A framed dust filter stands on edge between a perforated cabinet wall and a condenser, and is drawn out rearward for cleaning. Two guides lead it, one below and one above. I'd like one part to serve for both.

The filter is 480 mm long, 280 mm high and 8 mm thick, with its long edges rounded to 2 mm, and weighs 250 g. Its faces are 58 and 66 mm from the wall's inner face; the condenser's face is at 68 mm.

The wall has four 3.4 mm holes for M3 screws put in from outside: two rows 258 mm apart, with 458 mm between the holes of a row. The filter's lower edge is 11.5 mm below the lower row, and its upper edge 10.5 mm above the upper row. Cabinet posts stand in the way 26 mm ahead of the front holes and 24 mm behind the rear ones.

The place is dry, dusty and out of sight. That makes 400 guides a year.

The filter puts only 0.25 × 9.81 = 2.5 N on the lower guide, so this is a light bracket: 1.5 mm galvanised DX51D, laser cut and bent. The zinc is enough for a dry, hidden place, and saves painting.

From a flange on the wall the sheet steps inward, then turns down beside the filter and in under it. The upright's face toward the filter is 57.75 mm from the wall, leaving 0.25 mm to the filter. The foot reaches 67.5 mm, past the filter's far face but 0.5 mm short of the condenser, which keeps the filter from tipping off.

Turned over, the same part guides the top edge. The two feet are then 281 mm apart, which gives the 280 mm filter 1 mm of play.

Each rail is 480 mm long and ends 11 mm beyond its holes, clear of the posts. The two 4.2 mm holes take pressed-in M3 nuts for the screws that come from outside.

CAD program (build123d, mm):

```python
"""Filter rail, placed as the lower one: the origin lies on the wall's inner face, midway between the four screw holes, with the filter toward -X and Z up."""

from build123d import *

X, Y, Z, O, CUT = Vector(1, 0, 0), Vector(0, 1, 0), Vector(0, 0, 1), (0, 0, 0), Mode.SUBTRACT


def at(point, way=Z):
    """A place whose z points along way; where way lies level, its x points up."""
    return Plane(origin=point, x_dir=X if abs(way.Z) == 1 else Y if way.Z else Z, z_dir=way).location


HALF = 350
DEPTH = 570
SHEET = 2
INNER = HALF - SHEET
VENT_Y = 285
VENT_Z = 311
FILTER_SCREWS = [(HALF, VENT_Y + y, VENT_Z + z) for y in (-229, 229) for z in (-129, 129)]
FILTER_L, FILTER_H, FILTER_T, FILTER = 480, 280, 8, Vector(286, DEPTH, VENT_Z - 0.5)  # draws out at the back
FILTER_RAIL_T = 1.5


def folded(path, t, span, plane, radius=1):
    """Sheet along a middle line; the inside bend radius is in thicknesses."""
    with BuildSketch(plane.offset(span[0])) as s:
        with BuildLine():
            FilletPolyline(*path, radius=(radius + 0.5) * t)
        trace(line_width=t)
    extrude(s.sketch, span[1] - span[0], dir=plane.z_dir)


def rods(d, length, points=(O,), way=Z, mode=Mode.ADD):
    with Locations(*[at(p, way) for p in points]):
        Cylinder(d / 2, length, align=(Align.CENTER, Align.CENTER, Align.MIN), mode=mode)


def holes(d, depth, points=(O,), way=Z):
    rods(d, depth, points, way, CUT)


with BuildPart() as p:  # two of them lead the filter along the condenser's face
    t, step = FILTER_RAIL_T, FILTER.X + FILTER_T / 2 + 1 - INNER
    foot = FILTER.Z - VENT_Z - (FILTER_H + t) / 2
    folded([(-t / 2, -137), (-t / 2, -118), (step, -118), (step, foot), (step - 10.5, foot)], t, (-FILTER_L / 2, FILTER_L / 2), Plane.XZ)
    holes(4.2, t, [(0, y - VENT_Y, z - VENT_Z) for _, y, z in FILTER_SCREWS if z < VENT_Z], -X)

result = p.part
```
